Each joint of our arm has a gap where a spanner goes in, closed by a rubber band that turns with the output. On the fixed side the band needs something smooth to run on. Please design that piece.

Datum: the housing's end face, z outward.
- The housing's end is 115 mm across.
- The gear's fixed outer ring, 109.98 across, stands out of it to z = 1.5.
- Gear screw heads reach 109 across and z = 3.3.
- The band's bore is 113 when fitted. It covers z = 2.6 to 3.5, and its edge towards the housing needs a shoulder behind it.
- The spanner works beyond z = 3.5, so nothing may stand past that.

The output turns at up to 25 rpm, to and fro, without added grease. There are dust and splashes. We use 6,000 a year.

Rubber rubbing on bare aluminium would wear, so the band gets a ring of acetal, which slides well dry. At 25 rpm on 113 mm the speed is only 0.15 m/s.

There is no room for screws. The ring is pressed onto the gear's outer ring instead, with a bore 0.8 mm under size over the 1.5 mm that stands out. That stretches it by 0.7%, which acetal bears.

A lighter press would come loose once the joint is warm. On this diameter acetal grows 0.011 mm per degree more than the gear's steel, so a grip of 0.1 mm would be gone after 9 degrees, and 40 degrees warmer the ring would be 0.34 mm loose. So every diameter is moulded 0.8 mm smaller than it stands on the gear, which makes the bore 109.18, held to ±0.2. 40 degrees warmer a new ring keeps at least 0.16 mm of its grip. The ring goes on warmed to 120 °C, which opens it by 1.2 mm, and on the gear it stands at the sizes given below.

That grip doesn't last, though. Kept stretched, acetal loses about half of it in time, which leaves 0.3 to 0.4 mm against the 0.44 mm that 40 degrees take, and a warm ring could then turn with the band. So it has three lugs inside, from z = 1.7 to 3.5 and in to 104 across, each 18 wide in the 19.4 between two gear screw heads. They stop it turning, and the band's edge in front of the shoulder keeps it from coming off. The model below shows the ring as moulded, before it is stretched.

It is 3.5 high, so it just covers the screw heads and takes nothing from the spanner. Beyond the gear its bore opens to 110, which clears the heads by 0.5 a side.

The outside is 115, flush with the housing. The last 1 mm steps down to 113 as the band's track, and the step is the shoulder behind the band's edge. Lugs apart, it is a plain round shape, and the mould stays simple.

The part in OpenSCAD (millimetres):

```openscad
// Large sliding ring. Here z = 0 is its outer end, and z runs towards the housing, whose end face is at z = 3.5.

$fn = 360;

TIGHT = 0.02;
BAND_WALL = 1;
RING_STEP = 1;    // the sliding ring's seat for the band
RING_GRIP = 0.8;  // its excess on the reducer's outer ring
// The lugs stand between the reducer's screw heads and stop the ring turning
RING_LUGS = 3;
LUG_WIDTH = 18;
LUG_BORE = 104;
LUG_HEIGHT = 1.8;

// Sizes of the joint module. Z runs from the output to the cap
port_d = 115;
out = -72;
end = -61;
band = 8.5;

// Hat-type strain wave gear, size 25
gear_d = 110;
gear_front = -62.5;

band_seat = port_d - 2 * BAND_WALL;
sliding_ring_z = out + band - RING_STEP;

seat = gear_front - sliding_ring_z;
height = end - sliding_ring_z;
bore = gear_d - TIGHT;
chamfer = 0.3;

// It is pressed onto the reducer's outer ring, up to the housing, so it stays clear of the spanner gap; the band slides on its step.
// Drawn as it stands free: every diameter is smaller by the grip that stretches it.
module sliding_ring_profile() {
    fitted = [  // (diameter, z)
        [gear_d, 0],
        [band_seat, 0],
        [band_seat, RING_STEP],
        [port_d, RING_STEP],
        [port_d - 0.15, height],
        [bore + 2 * chamfer, height],
        [bore, height - chamfer],
        [bore, seat]
    ];
    polygon([for (p = fitted) [(p[0] - RING_GRIP) / 2, p[1]]]);
}

module lugs() {
    linear_extrude(LUG_HEIGHT)
        difference() {
            for (k = [0 : RING_LUGS - 1])  // each midway between two screw heads
                rotate(k * 360 / RING_LUGS)
                    translate([0, -LUG_WIDTH / 2])
                        square([gear_d / 2, LUG_WIDTH]);
            circle(d = LUG_BORE - RING_GRIP);
        }
}

union() {
    rotate_extrude() sliding_ring_profile();
    lugs();
}
```
